On a sewer crawler's deck stands the housing of its camera lift, 150 a year. From the middle axle's centre (x forward, y left, z up), a 15 mm shaft crosses it at x = -107, z = 106 in 24 x 5 bearings and 24 x 7 seals, and carries a worm wheel 52.5 mm across; the worm unit below is 35 wide, reaches up to z = 87 and has a 28 mm motor ending at x = 37, and a board of 78 x 27 lies at x = 102. The housing is closed from below at z = 52, passes leads down at x = 208.5 to a block that bolts on at z = 58, and carries link pivots on its flanks at x = -53, z = 66. Its bottom plate is held to the deck by eight M4 screws at y = ±26.5, driven from above past the flanks. A hose to the lamp leaves by an M14 gland on top at x = -52, y = 5, an M8 valve in the front end fills housing, hose and lamp, and a tow handle and two clamps bolt on at the rear. Arms swing at y = ±35, 15 mm gas springs rise from x = -8, z = 67 at y = ±26.5, the arm torque reaches 32 N m, and the inside holds 0.7 bar of gas under water.

Shaft, worm and board share one gas-tight room, so I mill the housing from a single block of 6061, 408 mm long and 60 mm wide, with all its rooms cut from below. One plate and one O-ring then close them; the lead bore at x = 208.5 is closed by its block, with an O-ring of its own.

The arms leave 70 mm between them, and 60 mm gives the link pivots space to stand off the flanks. Round the shaft the housing becomes a barrel of 31 mm radius. The wheel's room has a radius of 28 mm, which leaves 3 mm of wall above and 1.75 mm of air round the wheel.

In front of the barrel the gas springs come in to y = 19. The upper part narrows there to a ridge 36 mm wide, 1 mm clear of them, with 3 mm walls beside the motor.

Both shaft seats are bored from the flanks, with the bearings 39 mm apart between centres. The worm unit hangs from the ceiling at z = 87 on screws and dowels, so one machined face sets its distance from the shaft.

CAD program (CadQuery, mm):

```python
"""Lift base."""

import math
import cadquery as cq

SIDES = (1, -1)
SEAT = 0.01  # by which a bearing's seat is under its size
DECK = 48
HANDLE_SCREWS = [(-10.5, 61), (10.5, 61)]
SOLE_TOP, BASE_REAR, BASE_HALF, BASE_TOP, BARREL_R = 52, -187, 30, 100, 31
FLANK_TOP, BARREL_SLOPE, BARREL_FLAT, BARREL_FLAT_WIDE = 94, 54, (25, 50), 10  # the slope in front of the barrel, and the flats above it: from and to an angle
LEDGE, RIDGE_HALF, RIDGE_TOP, RIDGE_FRONT, SADDLE = 73, 18, 93, 162, 103
NOSE_REAR, NOSE_FRONT, NOSE_HALF, NOSE_TOP, NOSE_BORE = 193, 221, 28, 58, 208.5
NOSE_SCREWS = [(x, 20 * s) for s in SIDES for x in (199.5, 214)]
FOOT_Y = 26.5
FOOT_SCREWS = [(x, FOOT_Y * s) for s in SIDES for x in (181, 103, 23, -33)]
FOOT_PINS = [(-161, FOOT_Y * s) for s in SIDES]
SOLE_SCREWS = [*[(x, 25.5 * s) for s in SIDES for x in (-140, -50, 50, 140)], (-181, 0), (172, 0)]
CLAMP_X = -181
CLAMP_SCREWS = (68, 79)
CLAMP_TOP = 86
CLAMP_SINK = 2
ROOM_REAR, ROOM_FRONT, ROOM_HALF, DUCT_Z = -172, 157, 18, 65.5
GLAND_AT = (-52, 5)
PIVOT = (-107, 106)
LINK_OFFSET = (54, -40)
LINK_PIVOT = (PIVOT[0] + LINK_OFFSET[0], PIVOT[1] + LINK_OFFSET[1])
GLAND_THREAD = 14
STRUT_SCREWS = [(-22, 67 + 10 * k) for k in range(3)]
WORM_MODULE = 1.5
WORM_TEETH = 32
WORM_D = 18
WORM_Z = PIVOT[1] - (WORM_D + WORM_MODULE * WORM_TEETH) / 2
CRADLE_HIGH = 14
CRADLE_SCREWS, CRADLE_DOWELS = ([(x, 14.5 * s) for s in SIDES for x in places] for places in ((-24, 18), (-3,)))
LIFT_BEARING = 17
PITCH = {2: 0.4, 2.5: 0.45, 3: 0.5, 4: 0.7, 5: 0.8, 6: 1, 8: 1.25, 10: 1.5, 12: 1.75, 14: 1.5, 16: 1.5, 20: 1.5}
CLEARANCE = {2: 2.4, 2.5: 2.9, 3: 3.4, 4: 4.5, 5: 5.5, 6: 6.6, 8: 9}
CAP_HEAD = {2: 3.8, 2.5: 4.5, 3: 5.5, 4: 7, 5: 8.5, 6: 10}


def polar(r, angle, about=(0, 0)):
    return (about[0] + r * math.cos(math.radians(angle)), about[1] + r * math.sin(math.radians(angle)))


def outline(workplane, *corners):
    """Lines through (u, v); a third number rounds that corner."""
    points = [cq.Vector(*c[:2]) for c in corners]
    workplane = workplane.moveTo(points[0].x, points[0].y)
    for k in range(1, len(corners)):
        p = points[k]
        if len(corners[k]) < 3:
            workplane = workplane.lineTo(p.x, p.y)
            continue
        radius = corners[k][2]
        a, b = (points[k - 1] - p).normalized(), (points[(k + 1) % len(points)] - p).normalized()
        half = a.getAngle(b) / 2
        back = radius / math.tan(half)
        start, end = p + a * back, p + b * back
        middle = p + (a + b).normalized() * (radius / math.sin(half) - radius)
        workplane = workplane.lineTo(start.x, start.y).threePointArc((middle.x, middle.y), (end.x, end.y))
    return workplane.close()


def across(half):
    """The plane of a side view, from which an extrusion by 2 * half is centred."""
    return cq.Workplane("XZ", origin=(0, half, 0))


def room(x0, x1, half, top, r=0):
    """A room that is open to the sole."""
    block = cq.Workplane("XY", origin=((x0 + x1) / 2, 0, SOLE_TOP)).box(x1 - x0, 2 * half, top - SOLE_TOP, centered=(True, True, False))
    return block.edges("|Z").fillet(r) if r else block


def sink(places, *section):
    """The solids that a half section (r, depth) sweeps about the normal at each place."""
    tool = cq.Workplane("XZ").polyline(section).close().revolve(360, (0, 0), (0, 1)).val()
    return places.eachpoint(lambda place: tool.moved(place), True)


def drilled(places, d, depth):
    return sink(places, (0, 0), (d / 2, 0), (d / 2, depth), (0, depth + 0.3 * d))


def thread_depth(m, grip):
    return math.ceil(2 * (grip + 1.5 * PITCH[m])) / 2


def tapped(places, m, grip):
    """A blind thread for a screw that enters so far, with its tap drill below."""
    thread, core = thread_depth(m, grip), (m - PITCH[m]) / 2
    deep = thread + 2 * PITCH[m]
    return sink(places, (0, 0), (m / 2, 0), (m / 2, thread), (core, thread), (core, deep), (0, deep + 0.6 * core))


x, z = PIVOT
toe, brow = (polar(BARREL_R, angle, PIVOT) for angle in BARREL_FLAT)
slope = lambda level: (toe[0] + (toe[1] - level) / math.tan(math.radians(BARREL_SLOPE)), level, 6.5)

flank = outline(
    across(BASE_HALF),
    (BASE_REAR, SOLE_TOP), (NOSE_REAR, SOLE_TOP), (NOSE_REAR, NOSE_TOP), (NOSE_FRONT, NOSE_TOP), (NOSE_FRONT, LEDGE), (109, LEDGE, 30), (44, 79, 12), (4, 59, 12), (-16, 59, 4),
    (-16, FLANK_TOP, 2), slope(FLANK_TOP), toe, PIVOT, (x, BASE_TOP), (BASE_REAR, BASE_TOP),
).extrude(2 * BASE_HALF)
barrel = across(BASE_HALF).center(x, z).circle(BARREL_R).extrude(2 * BASE_HALF)
barrel_rear = x - math.sqrt(BARREL_R**2 - (z - BASE_TOP) ** 2)
base = flank.union(barrel).edges(cq.selectors.NearestToPointSelector((barrel_rear, 0, BASE_TOP))).fillet(6.5)

base = base.union(
    outline(
        across(RIDGE_HALF),
        (toe[0], 56), (RIDGE_FRONT, 56), (RIDGE_FRONT, RIDGE_TOP, 1.5), (50, RIDGE_TOP, 50), (-36, SADDLE - 1, 50), slope(SADDLE - 1), toe,
    ).extrude(2 * RIDGE_HALF)
)
base = base.union(
    outline(
        across(14),
        (toe[0], 80), (46.5, 80), (46.5, RIDGE_TOP), (43, RIDGE_TOP + 2), (-36, SADDLE, 50), slope(SADDLE), toe,
    ).extrude(2 * 14)
)

# what is cut from each side
face = across(BASE_HALF)
side = (
    cq.Workplane("XY", origin=(FOOT_SCREWS[0][0], NOSE_HALF, SOLE_TOP))  # from the front screw's slot on, so that no fin is left
    .box(NOSE_FRONT - FOOT_SCREWS[0][0], BASE_HALF - NOSE_HALF, LEDGE - SOLE_TOP, centered=False)
)
side = side.union(across(BASE_HALF).center(-105, 65).slot2D(68 + 4.5, 4.5).extrude(1))
side = side.union(across(BASE_HALF).polyline([toe, (toe[0], brow[1]), brow]).close().extrude(BARREL_FLAT_WIDE))
side = side.union(
    cq.Workplane("XY", origin=(BASE_REAR - 5, BASE_HALF - CLAMP_SINK, DECK - 5))
    .box(CLAMP_X + 6.2 - (BASE_REAR - 5), CLAMP_SINK, CLAMP_TOP + 0.2 - (DECK - 5), centered=False)
    .edges("|Y")
    .fillet(2.2)
)
seat, seat_deep = (24 - SEAT) / 2, BASE_HALF - LIFT_BEARING
side = side.union(sink(face.pushPoints([PIVOT]), (0, 0), (seat + 0.5, 0), (seat, 0.5), (seat, seat_deep), (0, seat_deep)))  # bearing 6802 and its seal
side = side.union(tapped(face.pushPoints([LINK_PIVOT]), 5, 5.8))
side = side.union(tapped(face.pushPoints(STRUT_SCREWS), 3, 5))
side = side.union(tapped(across(BASE_HALF - CLAMP_SINK).pushPoints([(CLAMP_X, v) for v in CLAMP_SCREWS]), 3, 5))
base = base.cut(side).cut(side.mirror("XZ"))

sole = cq.Workplane("XY", origin=(0, 0, SOLE_TOP))
for places, top in ((FOOT_SCREWS, SADDLE), (FOOT_PINS, LEDGE)):
    base = base.cut(sole.pushPoints([(u, 1.15 * v) for u, v in places]).slot2D(0.3 * FOOT_Y + 8.4, 8.4, 90).extrude(top - SOLE_TOP))

# rooms for worm, wheel, motor and board
base = base.cut(room(ROOM_REAR, -60, ROOM_HALF, WORM_Z + CRADLE_HIGH, 6.5))
base = base.cut(room(-74, ROOM_FRONT, 15, RIDGE_TOP - 4, 6.5))
base = base.cut(room(-74, -36, 15, SADDLE - 6, 8.5))
base = base.cut(room(x, -60, 11, SADDLE - 6))
base = base.cut(room(x - 28, x + 28, 11, z, 8.2))
base = base.cut(
    outline(cq.Workplane("YZ", origin=(x, 0, z)), (-11, 0), (-11, 28, 8.2), (11, 28, 8.2), (11, 0))
    .revolve(360, (0, 0), (1, 0))
)
base = base.cut(across(BASE_HALF).center(x, z).circle(21 / 2).extrude(2 * BASE_HALF))

cradle = cq.Workplane("XY", origin=(x, 0, WORM_Z + CRADLE_HIGH))
base = base.cut(tapped(cradle.pushPoints(CRADLE_SCREWS), 3, 7))
base = base.cut(drilled(cradle.pushPoints(CRADLE_DOWELS), 3.1, 5.5))
base = base.cut(tapped(sole.pushPoints(SOLE_SCREWS), 3, 4))
base = base.cut(tapped(cq.Workplane("YZ", origin=(BASE_REAR, 0, 0)).pushPoints(HANDLE_SCREWS), 4, 7))
base = base.copyWorkplane(cq.Workplane("XY", origin=(0, 0, SADDLE))).pushPoints([GLAND_AT]).hole(GLAND_THREAD, 6)  # M14 x 1.5

base = base.cut(cq.Workplane("XY", origin=(NOSE_BORE, 0, NOSE_TOP)).circle(14.5 / 2).extrude(LEDGE - 3 - NOSE_TOP))
base = (
    base.copyWorkplane(cq.Workplane("YZ", origin=(NOSE_FRONT, 0, DUCT_Z)))
    .cboreHole(6.75, 8, 9, NOSE_FRONT - ROOM_FRONT)  # M8, for the valve that fills base, hose and lamp
)
base = (
    base.copyWorkplane(cq.Workplane("XY", origin=(0, 0, LEDGE)))
    .pushPoints(NOSE_SCREWS)
    .cboreHole(CLEARANCE[4], math.ceil(2 * CAP_HEAD[4] + 1) / 2, 9, 9 + 6)
)

result = base
```
